We need the insulation between the two halves of a transformer's primary winding, which lie one over the other on a bobbin. With the halves in parallel, the inner one's finish lies against the outer one's start, at 240 V.

Take sizes from the centre of the bobbin's bore. The inner half has flat sides 56.0 mm apart and 81.7 mm long, corners of 6.1 mm radius, and ends that bow out to 95.5 mm overall. It is 57 mm high. The outer half is 48 mm high, and both are centred between cheeks 62 mm apart. Tape fills the margins above and below each half.

The outer half is wound straight onto your part under wire tension. Build on the flat sides may not exceed 0.5 mm, because the coil must enter a core window. Copper reaches about 120 °C, and the coil is varnished under vacuum and baked. We make 20,000 transformers a year, with one interlayer in each.

Two windings 240 V apart need a thin, heat-resistant separator that the next winding can lie on. I choose aramid paper, wound onto the coil between the two winding operations. It stands 120 °C and the varnish bake, and it needs no tool of its own.

The build is 0.25 mm on the flat sides, half of what is allowed. The electric stress is 240/0.25 = 960 V/mm, which is low for this paper.

The paper is 62 mm high, the full distance between the cheeks, although the outer half is only 48 mm high. Its edges therefore lie 7 mm beyond the outer half and 2.5 mm beyond the inner one, so the way round an edge is 7 + 2.5 = 9.5 mm. Cut to the outer half's height, it would leave that half's end turns right at the paper's edge.

The outline follows the winding beneath, bowed ends included, so the paper lies on the wire without hollows. The 6.1 mm corners let it wrap without a crease.

Wound paper has two ends. If they only met, nothing but the wire's enamel would part the halves at that seam. The ends therefore overlap by 10 mm, a little more than the 9.5 mm round an edge. The lap lies on a bowed end, the one away from the primary's leads, where its 0.5 mm adds nothing to the flat sides. The outer half and its margin tapes climb 0.25 mm over the lap. The program's bowed outline draws that step up to 0.29 mm high, so I ask their designers to draw a hollow 0.3 mm deep, 10 mm wide, inside that end.

CAD program (build123d, mm):

```python
"""Interlayer."""

from itertools import accumulate, pairwise
from build123d import *

TONGUE = 44.4
STACK = 82
BORE_L = STACK + 0.7
BORE_W = TONGUE + 0.4
BORE_R = 0.5
COIL_H = 65.5
CHEEK_T = 1.75
PAPER_H = COIL_H - 2 * CHEEK_T
PAPER_LAP = 10  # the paper's ends overlap on the bowed end away from the primary's leads
BELLY = 0.14  # the turns cross at the coil's ends, which bow out by this share of their build; the sides are pressed flat
THICK = {"tube": 1.6, "inner primary": 4, "interlayer": 0.25, "outer primary": 5, "barrier": 0.8, "secondary": 7.7, "wrap": 0.4}
BUILD = dict(zip(THICK, pairwise(accumulate(THICK.values(), initial=0))))  # from and to, outward from the bore


def girth(build):
    """The coil's outline at a build over its bore. The tube's ends are ridged, for the draft of its slides."""
    x, y = BORE_L / 2 - BORE_R, BORE_W / 2 - BORE_R
    with BuildSketch() as outline:
        with BuildLine():
            for side in (-1, 1):
                end = (side * x, -y), (side * (x + BELLY * build), 0), (side * x, y)
                if build > THICK["tube"]:
                    ThreePointArc(*end)
                else:
                    Polyline(*end)
                Line((-x, side * y), (x, side * y))
        make_face()
        offset(amount=BORE_R + build)
    return outline.sketch


name = "interlayer"
height = PAPER_H

inside, outside = BUILD[name]
with BuildPart() as layer:
    with BuildSketch():
        add(girth(outside))
        add(girth(inside), mode=Mode.SUBTRACT)
    extrude(amount=height / 2, both=True)
    # The lap, a second thickness on one bowed end
    with BuildSketch():
        add(girth(outside + THICK[name]))
        add(girth(outside), mode=Mode.SUBTRACT)
        Rectangle(STACK, PAPER_LAP, align=(Align.MIN, Align.CENTER), mode=Mode.INTERSECT)
    extrude(amount=height / 2, both=True)

result = layer.part
```
